The rover's rear wheel hangs on a square tube, and the hull's top sheet has to hold that tube sideways. Design the piece inside the tube's top end that joins them.

Take the tube's upper cross screw as datum. The tube is 17.6 mm square inside and leans 29 degrees from upright, top toward the nose. It is cut off parallel to the sheet, 12.7 mm above the datum. The sheet's underside is 13 mm above it and must rest on your piece, not on the tube. The sheet has two M3 clearance holes on the centre line, 1 and 11 mm ahead of the datum. One M3 screw comes in from each side on the datum axis, and reaches just under 6 mm past the tube's wall.

When the wheel is dragged sideways, the sheet pushes on the piece with about 90 N. Ten a year, used outdoors.

The tube's leaning square bore sets the outline: a block 17.3 mm wide and 17.3 mm across the lean, which slides in with 0.15 mm a side. It is milled from 6061 bar, with its profile cut from one side, and anodised.

The top is level and stands 0.3 mm proud of the tube, so the sheet clamps on the block. It takes the sheet's two screws in M3 threads 5.8 mm deep. At 90 N each carries 45 N sideways, which is little for M3.

The cross thread runs right through, so the same hole takes the screw from either side. Below the top the block narrows to a rounded nose round that thread, with about 3 mm of metal under the screw's axis. The rest of the tube's bore needs no filling, and the cut corners save mass.

CAD program (CadQuery, mm):

```python
"""Tail plug, in the rover's axes: x toward the tail, y to the right, z up, square to the sheet. The datum, the upper cross screw's axis, is at x = 157.5, z = -11."""

from math import cos, radians, tan
import cadquery as cq

CORE = {2.5: 2.05, 3: 2.5, 4: 3.3, 5: 4.2}          # tap drills
THREAD_PITCH = {2.5: 0.45, 3: 0.5, 4: 0.7, 5: 0.8}
DECK_Z = 2
TUBE = 20
TAIL_BOLT = (157.5, -11)
TAIL_LEAN = 29
TAIL_PLUG_X = (146.5, 156.5)
TANG = 17.3


def drilled_depth(d, depth):
    """How deep the drill goes at its full diameter."""
    return depth + 3 * THREAD_PITCH[d]


def blind_tap(d, depth):
    """A blind tapped hole, down from the origin; it ends in the drill's point."""
    r, deep = CORE[d] / 2, drilled_depth(d, depth)
    return (
        cq.Workplane("XZ")
        .polyline([(0, 0), (d / 2, 0), (d / 2, -depth), (r, -depth), (r, -deep), (0, -deep - r / tan(radians(59)))])
        .close()
        .revolve(360, (0, 0, 0), (0, 1, 0))
    )


def tail_face(z, side):
    """Where the tail's front (-1) or rear (1) face crosses the height z."""
    return TAIL_BOLT[0] + (TAIL_BOLT[1] - z) * tan(radians(TAIL_LEAN)) + side * TUBE / 2 / cos(radians(TAIL_LEAN))


def tail_plug_side():
    (x, z), inset = TAIL_BOLT, (TUBE - TANG) / 2 / cos(radians(TAIL_LEAN))
    on_face = lambda height, side: (tail_face(height, side) - side * inset, height)
    return [on_face(DECK_Z, -1), on_face(DECK_Z, 1), on_face(DECK_Z - 5, 1), (x + 3, z - 3.2), (x - 3, z - 3.2), on_face(DECK_Z - 9.5, -1)]


plug = (
    cq.Workplane("XZ")
    .polyline(tail_plug_side())
    .close()
    .extrude(TANG / 2, both=True)
    .edges("|Y")
    .edges("<Z")
    .fillet(2)
)

plug = plug.cut(cq.Workplane("XZ").moveTo(*TAIL_BOLT).circle(3 / 2).extrude(TANG, both=True))
for x in TAIL_PLUG_X:
    plug = plug.cut(blind_tap(3, 5.8).translate((x, 0, DECK_Z)))

result = plug
```
